The wheel on the far side of a mobile medical tower needs a housing that closes the tower's skin around it. Take x rearward, y toward that side and z up from the floor under the axle. The wheel is 250 mm across and fills y 182 to 232, on a 25.4 mm axle at z 125. The housing fixes to a plate whose face is at y 126.5, with M5 threads at (x, z) = (-34, 205), (72, 220) and (136, 140). The iron deck's top is at z 114. The skin's opening runs level at z 264 back to x 30, then curves down at 140 mm radius about (30, 124). The skin stands at y 201 over the axle and closes in by 10 degrees toward the rear. Its front panel between the wheels, the apron, ends at y 141 and fills x -64 to -59 there. The skin is polyamide and hangs from the tower's head at about z 900; it may grow down by 4 mm at its foot, z 118. Expect wet floors and kicks. 150 a year.

The shape is a roof over the tyre, a flat wall against the plate and a short upright wall that closes the front. All of it can leave a mould in one direction, along the axle. A plain two-part tool without slides is therefore enough, which matters at 150 a year.

The surfaces have 1 degree of draft and open toward the wheel. The roof is 4.5 mm thick because it takes the kicks; the screwed wall is 3 mm. The inner corner between them has a radius of 1.5 mm, half the wall's thickness: a kick on the roof bends the plastic most there, and could start a crack in a sharp corner. The roof keeps a gap of about 4 mm to the skin and about 6 mm over the tyre's crown. The skin needs its gap, because its edge at z 264 may come down by 4 x 636 / 782 = 3.3 mm. A gap of 1.8 mm would look neater, but the skin would then press the roof down by about 1.5 mm.

Its outer edge bulges up to 25 mm beyond the skin over the wheel and runs nearly flush at the rear. The axle passes through a slot open at the bottom, 30.4 mm wide. The slot and the three 5.5 mm screw holes lie in the line of pull. ABS takes the knocks and paints well.

The part in CadQuery (millimetres):

```python
"""Far arch."""

import math
import cadquery as cq


def sin(degrees):
    return math.sin(math.radians(degrees))


def cos(degrees):
    return math.cos(math.radians(degrees))


PLATE = 9.53
CLEAR = {3: 3.4, 4: 4.5, 5: 5.5, 6: 6.6, 8: 9}
SEAM = 1.2                              # gap between two covers
APRON_HALF = 141
ARCH_AT, ARCH_R = (30, 124), 140        # the shell's edge round a wheel
ARCH_Z = ARCH_AT[1] + ARCH_R
SPINE_IN = 117
SPINE_OUT = SPINE_IN + PLATE
DECK_Z = 114
WHEEL_D = 250
AXLE_Z, AXLE_D = WHEEL_D / 2, 25.4
ARCH_ROOF, ARCH_WALL, ARCH_DRAFT = 4.5, 3, 1
ARCH_ROOM = 2                           # added to the seam round the roof, as the shell's edge may come down by 3.3
ARCH_CORNER_R = 1.5                     # between roof and wall, where a kick bends the plastic most
ARCH_LIP = [(-73, 223), (40, 221), (105, 202), (150, 183), (176, 173)]  # x, y of its outer edge
JAMB_X, JAMB_Y = -56, 170
ARCH_SCREWS = [(-34, 205), (72, 220), (136, 140)]  # x, z


def arch_outline(inset=0, y=0):
    """The shell's edge round a wheel, seen from the side."""
    (x, z), radius = ARCH_AT, ARCH_R - inset
    return (
        cq.Workplane("XZ", origin=(0, y, 0))
        .moveTo(x + radius, z)
        .threePointArc((x + radius * cos(45), z + radius * sin(45)), (x, z + radius))
        .lineTo(-150, z + radius)
        .lineTo(-150, 0)
        .lineTo(x + radius, 0)
        .close()
        .val()
    )


def arch_plan():
    """A wheel arch seen from above, for the near side."""
    back = ARCH_AT[0] + ARCH_R + 6
    corners = [(back, SPINE_OUT), (JAMB_X, SPINE_OUT), (JAMB_X - 0.3, APRON_HALF + SEAM), (ARCH_LIP[0][0] + 1.5, APRON_HALF + SEAM), *ARCH_LIP]
    plan = cq.Sketch().polygon([(x, -y) for x, y in corners + corners[:1]])
    for (x, y), radius in zip(ARCH_LIP[:4], (24, 200, 200, 100)):
        plan = plan.reset().vertices(cq.selectors.NearestToPointSelector((x, -y, 0))).fillet(radius)
    return plan.reset()


def arch_body(inset):
    """The roof's outside, or with an inset its inside; both open toward the wheel by the draft."""
    depth = ARCH_LIP[0][1] + 10 - SPINE_OUT
    length = depth - (ARCH_WALL if inset else 0)
    gap = SEAM + ARCH_ROOM + inset
    mouth = arch_outline(gap, -SPINE_OUT - depth)
    end = arch_outline(gap + length * math.tan(math.radians(ARCH_DRAFT)), -SPINE_OUT - depth + length)
    return cq.Workplane(obj=cq.Solid.makeLoft([mouth, end]))


def make_near_arch():
    outside, inside, middle, plan = arch_body(0), arch_body(ARCH_ROOF), arch_body(ARCH_ROOF / 2), arch_plan()
    slope = (JAMB_Y - SPINE_OUT) * sin(ARCH_DRAFT)
    jamb = (
        cq.Workplane("XY")
        .polyline([
            (JAMB_X, -SPINE_OUT - ARCH_WALL),
            (JAMB_X + slope, -JAMB_Y),
            (JAMB_X + ARCH_ROOF - slope, -JAMB_Y),
            (JAMB_X + ARCH_ROOF, -SPINE_OUT - ARCH_WALL),
        ])
        .close()
        .extrude(ARCH_Z)
        .intersect(middle)
    )
    column = cq.Workplane("XY", origin=(0, 0, DECK_Z - 10)).placeSketch(plan).extrude(200)
    arch = outside.intersect(column).cut(inside).union(jamb)

    wall = sorted(arch.faces("|Y").vals(), key=lambda f: f.Area())[-2]  # its inner face; the outer one is larger
    corner = max(wall.Edges(), key=lambda e: e.Center().z)
    arch = arch.newObject([corner]).fillet(ARCH_CORNER_R)  # runs on round the curve, which is tangent

    below = (
        cq.Workplane(cq.Plane(
            origin=(0, -SPINE_OUT, DECK_Z + 0.3),
            xDir=(1, 0, 0),
            normal=(0, sin(ARCH_DRAFT), cos(ARCH_DRAFT)),
        ))
        .rect(600, 600)
        .extrude(-200)
    )
    holes = (
        cq.Workplane("XZ", origin=(0, -SPINE_OUT, 0))
        .pushPoints([(0, DECK_Z)])
        .slot2D(2 * (AXLE_Z + 6 - DECK_Z) + AXLE_D + 5, AXLE_D + 5, 90)
        .pushPoints(ARCH_SCREWS)
        .circle(CLEAR[5] / 2)
        .extrude(ARCH_WALL)
    )
    return arch.cut(below).cut(holes)


result = make_near_arch().mirror("XZ")
```
